The bending joint of a robot's wrist: it swings ±108° between two cheeks and carries the tool's reducer on its nose. Datum: wrist centre; y along the swing axis, x back along the forearm.
- Cheeks: inner faces at y ±46; fork root at x 108.
- Drive reducer at −y: 72 mm case ends at y −33; 56 mm output, face y −30, eight M4 on 44 mm, 14 mm bore.
- Trunnion at +y: 56 mm pilot, flange seat y 44, six M4 on 66 mm.
- Nose ring: seat x −70, 44 mm pilot, eight M4 on 71 mm.
- A mitre gear pair, about 32 mm across, meets at the centre and runs in grease.
- A 5 mm zero pin comes through the −y cheek at x 51.5; a 5 mm gauge under the nose sets the tool axis's zero.
- Load: 350 N, 133 mm ahead of centre; drive peak 74 Nm.
- Splash and dust; 400 a year.

Weight here loads every joint behind it, so the head is A356, sand cast with its bores cored and then machined. It is a drum 116 mm across with a square nose, 82 x 84 mm. Its sides stand at y ±44, which leaves 2 mm to each cheek.

From +y a 56 mm bore takes the trunnion and makes the gear room. It stops at y −21 and leaves a 9 mm wall, which the drive's output is screwed to. If the nose's 44 mm bore ran on to x −15, it would cut a groove up to 1 mm deep in this wall, under the edges of two of the eight screw heads. So it stops at x −25, just past the nose ring's end at x −26, and goes on to x −15 at 40 mm, which still lets the 32 mm gear through; all eight heads sit on a whole face. From −y a 74 mm recess gives the reducer's standing case 1 mm all round.

The head is held at both ends, so the ends must line up. A 14 mm H7 bore through the wall takes a pin that centres the head on the reducer. It is bored in line with the trunnion's seat.

The nose has a 44 mm bore and its screw circle. An M16 plug on top opens the gear room for grease. A reamed blind hole takes the zero pin, and a 5 mm slot under the nose serves the tool axis.

The part in CadQuery (millimetres):

```python
"""Wrist head."""

import math
import cadquery as cq

STOCK = 2.5  # machining stock on the castings
LEAD = 0.5  # lead-in chamfer
DRILL_POINT = 140
ZERO_SLOT = 5  # a gauge of this thickness drops into the head's slot and the tool flange's at the tool axis's zero
HEAD_R, HEAD_SIDE, NOSE, NOSE_W, HEAD_PLUG_SEAT = 58, 44, 70, 84, 51
HEAD_BORE_D, HEAD_FLOOR, NOSE_BORE_D = 56, -21, 44
NOSE_BORE_END, GEAR_WAY_D = -25, 40  # the nose ring ends at x -26; the narrower way beyond it clears the wall under the output's screw heads
HEAD_PIN_R = 51.5  # a 5 mm pin goes through the cheek into the head at the zero of axis 5
TRUNNION_PCD = 66
REDUCER_5_SEAT = -58
REDUCER_5_BODY_D, REDUCER_5_OUT_D, REDUCER_5_OUT_PCD, REDUCER_5_BORE = 72, 56, 44, 14
REDUCER_6_PCD = 71
OUTPUT_PILOT = 2
OUTPUT_5_Y = REDUCER_5_SEAT + 28


def at_x(x, way=1):
    return cq.Plane((x, 0, 0), (0, 1, 0), (way, 0, 0))


def at_y(y, way=1, x=0):
    return cq.Plane((x, y, 0), (1, 0, 0), (0, way, 0))


def revolved(points):
    """Revolves the section (r, z) about the z axis."""
    return cq.Workplane("XZ").polyline(points).close().revolve(360, (0, 0, 0), (0, 1, 0)).val()


def bored(mouth, d, depth, lead=LEAD):
    """A bore with a lead-in chamfer, down from its mouth."""
    r = d / 2
    tool = revolved([(0, -depth), (r, -depth), (r, -lead), (r + lead, 0), (0, 0)])
    return cq.Workplane(obj=tool.moved(mouth.location))


def blind_hole(d, depth, drill, run_out):
    """A tapped or reamed hole with the drilled hole's end below it."""
    end = depth + run_out
    tip = end + drill / 2 / math.tan(math.radians(DRILL_POINT / 2))
    return revolved([(0, 1), (d / 2, 1), (d / 2, -depth), (drill / 2, -depth), (drill / 2, -end), (0, -tip)])


def bolt_circle(frame, pcd, count, tool):
    """A bolt circle that straddles the frame's x axis."""
    return (
        cq.Workplane(frame)
        .polarArray(pcd / 2, 180 / count, 360, count)
        .eachpoint(lambda place: tool.moved(place), True)
    )


# casting
side = HEAD_SIDE + STOCK
head = (
    cq.Workplane("XY")
    .moveTo(0, -side)
    .lineTo(HEAD_R - 5, -side)
    .tangentArcPoint((5, 5))
    .lineTo(HEAD_R, side - 5)
    .tangentArcPoint((-5, 5))
    .lineTo(0, side)
    .close()
    .revolve(360, (0, 0, 0), (0, 1, 0))
)
nose = cq.Workplane("YZ").rect(NOSE_W - 2, NOSE_W).extrude(-(NOSE + STOCK)).edges("|X").fillet(16)
head = head.union(nose)

# the inside corner between the nose and the round head
head = head.edges(
    cq.selectors.BoxSelector((-65, -43.5, -45), (-35, 43.5, 45), boundingbox=True)
).fillet(3)

# sides
for way in (-1, 1):
    head = head.cut(cq.Workplane(at_y(way * HEAD_SIDE, way)).circle(HEAD_R + 3).extrude(2 * STOCK))

# reducer 5 room, output 5 seat and screws
head = head.cut(
    bored(at_y(-HEAD_SIDE, -1), REDUCER_5_BODY_D + 2, HEAD_SIDE + OUTPUT_5_Y - OUTPUT_PILOT)
)
head = head.cut(
    cq.Workplane(at_y(OUTPUT_5_Y, -1)).circle(REDUCER_5_OUT_D / 2 + 1).extrude(OUTPUT_PILOT)
)
head = head.cut(
    cq.Workplane(at_y(OUTPUT_5_Y - 1))
    .polarArray(REDUCER_5_OUT_PCD / 2, 22.5, 360, 8)
    .circle(4.5 / 2)
    .extrude(HEAD_FLOOR - OUTPUT_5_Y + 2)
)

# gear room
head = head.cut(bored(at_y(HEAD_SIDE), HEAD_BORE_D, HEAD_SIDE - HEAD_FLOOR))

# centring bore
head = head.cut(
    bored(at_y(HEAD_FLOOR), REDUCER_5_BORE, HEAD_FLOOR - OUTPUT_5_Y + 1)
)  # H7, in line with the trunnion's seat

# trunnion screws
head = head.cut(bolt_circle(at_y(HEAD_SIDE), TRUNNION_PCD, 6, blind_hole(4, 9, 3.3, 1.4)))

# nose face, nose bore, gear way and nose screws
head = head.cut(cq.Workplane(at_x(-NOSE, -1)).circle(HEAD_R).extrude(2 * STOCK))
head = head.cut(bored(at_x(-NOSE, -1), NOSE_BORE_D, NOSE + NOSE_BORE_END))
head = head.cut(cq.Workplane(at_x(NOSE_BORE_END)).circle(GEAR_WAY_D / 2).extrude(-15 - NOSE_BORE_END))
head = head.cut(bolt_circle(at_x(-NOSE, -1), REDUCER_6_PCD, 8, blind_hole(4, 11, 3.3, 1.4)))

# plug seat and plug
plug_seat = cq.Workplane("XY", origin=(0, 0, HEAD_PLUG_SEAT))
head = head.cut(plug_seat.circle(15).extrude(9))
head = head.cut(plug_seat.circle(8).extrude(-28))

# zero pin hole
pin_hole = blind_hole(5, 8, 4.8, 1).moved(at_y(-HEAD_SIDE, -1, HEAD_PIN_R).location)
head = head.cut(cq.Workplane(obj=pin_hole))

# zero slot
head = head.cut(
    cq.Workplane("XY", origin=(2 - NOSE, 0, 3 - NOSE_W / 2)).slot2D(14, ZERO_SLOT).extrude(-3)
)

result = head
```
